- Covers the two drive motors of a tracked mower, between its engine and its electrical box.
- Datum: the mounting plane, the centre line and the line of the front bolts; y positive to the rear, x positive to the left.
- Supports: M6 on two posts at x = ±274, y = 0, and on two lugs at x = ±240, y = 134.
- Engine: its tank rises to the mounting plane, and the filler cap through it, within x = ±150 and as far back as y = 40.
- Motors to be covered: from 173 to 294 mm each side of the centre, y = 44 to 140.
- Box: front wall at y = 160; the two lugs, 24 mm wide, come from it. Its hinge studs reach forward to y = 149.5 at x = ±165 and ±195, 16 mm below the mounting plane. A cable gland, 36 mm across flats, reaches forward to y = 125 at x = −40, with its axis 44 mm below the plane. Tracks start at x = ±305.
- Charging socket: M16, facing forward at x = −212, y = −30, 22 mm below the mounting plane.
- Load: someone leans on it with 200 N at x = 0, y = 106. The box's open lid also rests on it.
- Rain and sun; 400 a year.

The engine's tank cuts the cover nearly in two, so the strip behind it decides the design. It spans 480 mm between the rear lugs, and 200 N in the middle bends it with 24 N m. Flat, 2 mm thick and 87 mm wide, it would see over 400 MPa and stay bent. With the rear edge folded down 25 mm, over 450 mm of its length, the stress falls to about 66 MPa.

So it is one 2 mm mild steel sheet, laser-cut and folded. The bay is 376 mm wide and reaches back to y = 62, clear of the tank, with 25 mm corner radii.

Skirts of 13 mm stiffen the sides and the wings' front edges. On the right wing a tab 48 mm wide reaches 40 mm below the mounting plane, with a 16.2 mm hole for the socket.

Four 6.6 mm holes take the screws. The piece is 580 mm wide, too long for a small tumbler, so its edges are brushed.

CAD program (FreeCAD, mm):

```python
"""Top cover. Over the drive motors, with a bay for the engine's tank. The right wing's front skirt is deeper and holds the charging socket.
Here z = 0 is the mounting plane, and the front bolts lie at y = 130, not at y = 0."""

import math

import FreeCAD as App
import Part
from FreeCAD import Vector

SHEET = 2  # the cover's thickness
CLEAR = {3: 3.4, 4: 4.5, 6: 6.6, 8: 9, 10: 11}  # clearance holes
SIDE_X = 294
RAIL_W = 40
ACTUATOR_X = SIDE_X - RAIL_W / 2
BOX_TOP = 452
COVER_FRONT, COVER_REAR, COVER_HALF, BAY_HALF, BAY_Y, COVER_SKIRT = 100, 280, 290, 188, 192, 13
RIB_HALF, RIB_H = 225, 25  # the cover's rear edge is folded down
POST_Y = 113
POST_HOLE = 17
COVER_LUG_X, COVER_LUG_Y = 240, 264
SOCKET_X, SOCKET_Z = -212, 430
SIDES = (1, -1)  # left, right


def at_x(x):
    """Places profile points (y, z) at this x."""
    return lambda y, z: Vector(x, y, z)


def at_y(y):
    """Places profile points (x, z) at this y."""
    return lambda x, z: Vector(x, y, z)


def outline(place, *corners):
    """A face through corners (u, v), or (u, v, radius) where it is rounded."""
    points = [place(*c[:2]) for c in corners]
    runs = []
    for i, c in enumerate(corners):
        p = points[i]
        if len(c) == 2:
            runs.append([p])
            continue
        radius = c[2]
        a = (points[i - 1] - p).normalize()
        b = (points[(i + 1) % len(points)] - p).normalize()
        angle = a.getAngle(b) / 2
        reach = radius / math.tan(angle)
        middle = p + (a + b).normalize() * (radius / math.sin(angle) - radius)
        runs.append([p + a * reach, middle, p + b * reach])
    edges = []
    for i, run in enumerate(runs):
        edges.append(Part.LineSegment(runs[i - 1][-1], run[0]).toShape())
        if len(run) == 3:
            edges.append(Part.Arc(*run).toShape())
    return Part.Face(Part.Wire(edges))


def folded(place, start, end, bottom):
    """The section of the sheet from start to its outer face at end, where it is folded down to bottom; the inside radius is SHEET."""
    inner = end - math.copysign(SHEET, end - start)
    return outline(place, (start, 0), (start, SHEET), (end, SHEET, 2 * SHEET), (end, bottom), (inner, bottom), (inner, 0, SHEET))


COVER_BOLTS = [(s * x, y) for s in SIDES for x, y in ((ACTUATOR_X, POST_Y + POST_HOLE), (COVER_LUG_X, COVER_LUG_Y))]

bend = 2 * SHEET
side, front = COVER_HALF - bend, COVER_FRONT + bend

half = [(BAY_HALF, BAY_Y, 25), (BAY_HALF, front + 1), (side - 1, front + 1), (side - 1, COVER_REAR, 22), (RIB_HALF + 2, COVER_REAR), (RIB_HALF + 2, COVER_REAR - bend - 2)]
plate = outline(Vector, *half, *[(-c[0], *c[1:]) for c in half[::-1]]).extrude(Vector(0, 0, SHEET))
plate = plate.cut([Part.makeCylinder(CLEAR[6] / 2, SHEET + 2, Vector(x, y, -1)) for x, y in COVER_BOLTS])

rib = folded(at_x(-RIB_HALF), COVER_REAR - bend - 3, COVER_REAR - 1, SHEET - RIB_H)
parts = [rib.extrude(Vector(2 * RIB_HALF, 0, 0))]
for s in SIDES:
    skirt = folded(at_y(front + 1), s * (side - 2), s * COVER_HALF, SHEET - COVER_SKIRT)
    parts.append(skirt.extrude(Vector(0, COVER_REAR - 30 - front - 1, 0)))
    skirt = folded(at_x(s * BAY_HALF), front + 2, COVER_FRONT, SHEET - COVER_SKIRT)
    parts.append(skirt.extrude(Vector(s * (side - 1 - BAY_HALF), 0, 0)))

low = SOCKET_Z - BOX_TOP - 18
panel = outline(at_y(COVER_FRONT), (-BAY_HALF, -5), (2 * SOCKET_X + BAY_HALF, -5), (2 * SOCKET_X + BAY_HALF, low, 6), (-BAY_HALF, low, 6))
parts.append(panel.extrude(Vector(0, SHEET, 0)))

cover = plate.multiFuse(parts)
socket = Part.makeCylinder(16.2 / 2, bend + 1, Vector(SOCKET_X, COVER_FRONT - 1, SOCKET_Z - BOX_TOP), Vector(0, 1, 0))

result = cover.cut(socket).removeSplitter()
Part.show(result)
```
